Two fans blow warm air out through the side walls of an electrical cabinet. Each outlet needs a cover.

1. The wall is vertical sheet with a 56 mm hole. The fan is 60 mm square and sits inside.
2. Four 2.9 mm tapping screws come through fan and wall from inside, on a 50 mm square round the hole's centre. They stand out 5.8 mm and must hold fan and cover together.
3. At least 4.5 l/s must get out. The fan makes 55 Pa at most.
4. Drips from above must stay out, and no 12 mm finger may get in.
5. The cabinet holds 220 V equipment, so the cover must meet flame class V-0.
6. Yearly need: 300. There is no budget for a mould.

A hood closed at the front and top keeps drips and fingers out, and lets air leave below and at both ends. With no mould allowed, it is printed in flame-retardant ABS.

It is 66 × 85 mm, so it covers the hole and the screws, and 9 mm deep. The openings are 7.4 mm high, too low for a finger. Two ends of 69 mm and a lower one of 50 mm give about 1,390 mm². At 4.5 l/s the air leaves at about 3 m/s, which costs about 6 Pa before losses at the posts and in the turn.

Four 8 mm posts take the screws in blind 2.2 mm holes, 7 mm deep, so no screw shows. All openings run out to the rim. Printed face down, the hood therefore needs no supports.

The part in build123d (millimetres):

```python
"""Vent cover. A hood that is open below and at both ends; its rim lies on z = 0. On the cabinet's wall y points up and z outward, so "below" is -y."""

from build123d import *

VENT = (66, 85, 9)
FAN_PITCH = 50
FAN_SCREWS = [(a * FAN_PITCH / 2, b * FAN_PITCH / 2) for a in (-1, 1) for b in (-1, 1)]
FRONT, BACK, FAR, NEAR, UP, DOWN = (Vector(v) for v in ((1, 0, 0), (-1, 0, 0), (0, 1, 0), (0, -1, 0), (0, 0, 1), (0, 0, -1)))
STANDING = (Align.CENTER, Align.CENTER, Align.MIN)
CUT = Mode.SUBTRACT


def aimed(spot, way):
    """A place whose z points along way."""
    return Location(Plane(Vector(spot), z_dir=way))


def block(x, y, z, mode=Mode.ADD):
    with Locations((min(x), min(y), min(z))):
        Box(*(abs(b - a) for a, b in (x, y, z)), align=(Align.MIN,) * 3, mode=mode)


def pad(plane, centre, size, height, radius=0, mode=Mode.ADD):
    """Adds or cuts a rectangle with rounded corners, from the plane along its normal."""
    with BuildSketch(plane) as section:
        with Locations(centre):
            RectangleRounded(*size, radius) if radius else Rectangle(*size)
    extrude(section.sketch, height, dir=plane.z_dir, mode=mode)


def peg(spots, way, d, length, mode=Mode.ADD):
    with Locations(*(aimed(spot, way) for spot in spots)):
        Cylinder(d / 2, length, align=STANDING, mode=mode)


def bore(spots, way, d, depth, lead=0):
    """Holes from the spots along way, with a lead-in chamfer."""
    peg(spots, way, d, depth, CUT)
    if lead:
        with Locations(*(aimed(spot, way) for spot in spots)):
            Cone(d / 2 + lead, d / 2, lead, align=STANDING, mode=CUT)


def level(spots, z):
    return [(x, y, z) for x, y in spots]


wide, high, deep = VENT
with BuildPart() as hood:
    pad(Plane.XY, (0, 0), (wide, high), deep, 3)
    chamfer(hood.edges().group_by(Axis.Z)[-1], 0.5)
    pad(Plane.XY, (0, 0), (wide - 3.6, high - 3.6), deep - 1.6, 1.2, CUT)
    block((8 - wide / 2, wide / 2 - 8), (-high / 2, 4 - high / 2), (0, deep - 1.6), CUT)
    block((-wide / 2, wide / 2), (8 - high / 2, high / 2 - 8), (0, deep - 1.6), CUT)
    peg(level(FAN_SCREWS, 0), UP, 8, deep - 1)
    bore(level(FAN_SCREWS, 0), UP, 2.2, deep - 2)

result = hood.part
```
